A heavy swivel caster carries 27.5 kN on a fork with two side plates; design the side plate, 240 a year, one shape for both sides. From the swivel axis at floor level, x runs toward the wheel. The wheels turn on a fixed 40 mm pin at x 110, z 125. The fork's crown lies above z 300, and a folded nose plate closes the front at x 0, from z 72 up. A keeper plate on one side engages a slot in the pin and takes two M8 screws at x 144, z 98 and 152. When the cart starts a turn, the floor pushes the caster sideways with up to 3.5 kN. The wheels have a radius of 125, and the side plates stand 142 apart.

Each cheek takes half the load, 13.7 kN, but the wheels push sideways against one cheek alone, with all 3.5 kN. The side push loads it hardest. At the crown, 175 mm above the pin, it gives 613 N m; on a root 195 wide and 15 thick that is 84 MPa. The push acts at the floor, 125 mm below the pin, so it also tilts the wheels; with the cheeks' middles 157 mm apart, that puts 2.8 kN more on the same cheek, 16.5 kN in all. The pin bears on 40 x 15 mm with 23 MPa from the load alone, and with 28 MPa in such a turn.

I laser cut it from 15 mm S355, 195 x 228, with a straight front edge for the nose and a straight top for the crown. It ends at z 72, level with the nose. The lower rear corner has radius 20.

The pin's hole is cut small and bored to 40.25. The 0.25 mm lets the pin pass both cheeks after the welds have pulled, and a mandrel through the bores lines them up during welding. Both cheeks get the keeper's M8 threads, though only one uses them, so there are no left and right pieces.

CAD program (build123d, mm):

```python
"""Fork cheek, drawn flat: y is the height above the floor, and z = 0 lies in the middle of its thickness."""

from build123d import *

SIDES = (-1, 1)  # below and above the pin
wheel_d = 250
axle_z = wheel_d / 2
trail = 110
cheek_t, cheek_front, cheek_back, fork_z = 15, 0, 195, 72
crown_z = 300
pin_d = 40
pin_hole = pin_d + 0.25
keeper_w = 34
keeper_holes = 54
keeper_bite = 6
keeper_x = trail + pin_d / 2 - keeper_bite + keeper_w / 2


def outline(points, plane=Plane.XY):
    """A sketch through corners (x, y) or (x, y, radius)."""
    with BuildSketch(plane) as sketch:
        with BuildLine():
            Polyline(*[p[:2] for p in points], close=True)
        make_face()
        for x, y, radius in (p for p in points if len(p) == 3):
            fillet(sketch.vertices().sort_by_distance((x, y, 0))[0], radius)
    return sketch.sketch


keeper_screws = [(keeper_x + 3, axle_z + s * keeper_holes / 2) for s in SIDES]

with BuildPart() as cheek:
    extrude(outline([(cheek_front, fork_z), (cheek_back, fork_z, 20), (cheek_back, crown_z), (cheek_front, crown_z)]), cheek_t / 2, both=True)
    with Locations((trail, axle_z)):
        Hole(pin_hole / 2)
    with Locations(*keeper_screws):
        Hole(4)

result = cheek.part
```
